Each end of a motor's stator stack needs an insulating piece between the steel and the coils. Both ends should take the same piece: two a motor, 40,000 a year.

Zero is the end face of the stack. The stack has a 31.5 mm bore and twelve teeth, 4.2 mm wide, that run out to the yoke at 24.8 mm from the axis. Four 1.5 mm holes stand behind teeth, at radius 26, 90 degrees apart. Slot film 0.25 thick projects 2 mm from the stack beside each tooth.

A needle winds 47 turns of 0.53 mm wire round each tooth under tension, and the coils build up to 6 mm high. At one end, each tooth also needs two 0.8 mm solder pins, 25.5 from the axis and 1.5 either side of the tooth's centre line. A flat connection board with a 33 mm bore lies over the coils there.

The earthed housing round it is bored 56 mm at the end with the pins and 55 mm at the other. Winding temperature reaches about 130 °C.

PBT with 30 % glass, in the V0 grade, suits the winding's heat and moulds thin walls. The tool parts at the face that lies on the stack, and the outer wall, the lips, the saddles' flanks and the pin bosses draw from there at 0.6°. Straight flanks would drag along the tool for their 2 mm. The draft takes only 0.02 mm off each side at the top of the flank.

One ring caps all twelve teeth. Over each tooth runs a saddle 2.5 mm high with 0.5 mm radii, so the wire bends round plastic and not over a steel edge. The slot film laps the saddle's flank by 2 mm, which gives 2.25 mm of creepage to the stack.

Toward the bore, a lip 5.6 mm wide and 6.3 mm high holds the coil in place. It also carries the board, 0.3 mm above the highest turns. The outer wall is 54 mm across and 5.6 mm high, which leaves 1 mm to the housing at the end with the pins and 0.5 mm at the other.

Pin holes of 0.9 mm, 3 mm deep, are in every piece, so one tool serves both ends. Four tapered pegs, 1.5 mm long, locate the ring in the stack's holes.

The model, in build123d:

```python
"""End insulator. Caps all twelve teeth and the yoke at one end; z = 0 is the face of the stack."""

import math
from build123d import *

SLOTS = 12
TOOTH_W = 4.2
NECK_X = 17.4
YOKE_X = 24.8
TOOTH_ANGLES = [(k + 0.5) * 360 / SLOTS for k in range(SLOTS)]
PEG_X = 26
PEG_D = 1.4
PEG_H = 1.5
PEG_ANGLES = TOOTH_ANGLES[1::3]
LINER_T, LINER_LAP, SADDLE_R = 0.25, 2, 0.5         # the liner laps each insulator, for 2.25 of creepage to the stack
SADDLE_H = LINER_LAP + SADDLE_R
COIL_FROM, COIL_TO = NECK_X + LINER_T, YOKE_X - LINER_T
INSULATOR_D, INNER_WALL, OUTER_WALL_H = 54, (16, 5.6, 6.3), 5.6     # inner wall: from, wide, high
PIN_D = 0.8
PIN_X = 25.5
PIN_Y = 1.5
PIN_DEPTH = 3
PIN_PLAY = 0.1
UP = (Align.CENTER, Align.CENTER, Align.MIN)
DOWN = (Align.CENTER, Align.CENTER, Align.MAX)


def tan(angle):
    return math.tan(math.radians(angle))


def polar(r, angle):
    return r * math.cos(math.radians(angle)), r * math.sin(math.radians(angle))


PEGS = [polar(PEG_X, a) for a in PEG_ANGLES]


def mirrored(corners):
    return [*corners, *[(x, -y) for x, y in corners[::-1]]]


PIN_PLACES = [Rot(0, 0, a) * Pos(PIN_X, k * PIN_Y) for a in TOOTH_ANGLES for k in (-1, 1)]

inner, wide, high = INNER_WALL
with BuildPart() as tooth:
    with BuildSketch(Plane.YZ.offset(NECK_X)) as saddle:
        Trapezoid(TOOTH_W, SADDLE_H, 90 - 0.6, align=(Align.CENTER, Align.MIN))     # the flanks have draft too
        fillet(saddle.vertices().group_by(Axis.Y)[-1], SADDLE_R)
    extrude(amount=YOKE_X - NECK_X + 0.5)
    with BuildSketch():
        flank = (wide - TOOTH_W) / 2
        Polygon(*mirrored([(inner, -wide / 2), (NECK_X - flank, -wide / 2), (COIL_FROM, LINER_T - TOOTH_W / 2)]), align=None)
    extrude(amount=high, taper=0.6)
    # boss of the two pins
    with BuildSketch(Plane.XY.offset(SADDLE_H - SADDLE_R)):
        with Locations((COIL_TO, 0)):
            Rectangle(1, TOOTH_W - 0.1, align=(Align.MIN, Align.CENTER))
    extrude(amount=OUTER_WALL_H - SADDLE_H + SADDLE_R, taper=0.6)
with BuildPart() as p:
    Cone(INSULATOR_D / 2, INSULATOR_D / 2 - OUTER_WALL_H * tan(0.6), OUTER_WALL_H, align=UP)
    with BuildSketch():
        RegularPolygon(YOKE_X, SLOTS, major_radius=False)
    extrude(amount=OUTER_WALL_H, taper=-0.6, mode=Mode.SUBTRACT)
    with PolarLocations(0, SLOTS, TOOTH_ANGLES[0]):
        add(tooth.part)
    with Locations(*PEGS):
        Cone(PEG_D / 2 - 0.1, PEG_D / 2, PEG_H, align=DOWN)
    with Locations(*[Pos(0, 0, OUTER_WALL_H) * place for place in PIN_PLACES]):
        Hole((PIN_D + PIN_PLAY) / 2, PIN_DEPTH)

result = p.part
```
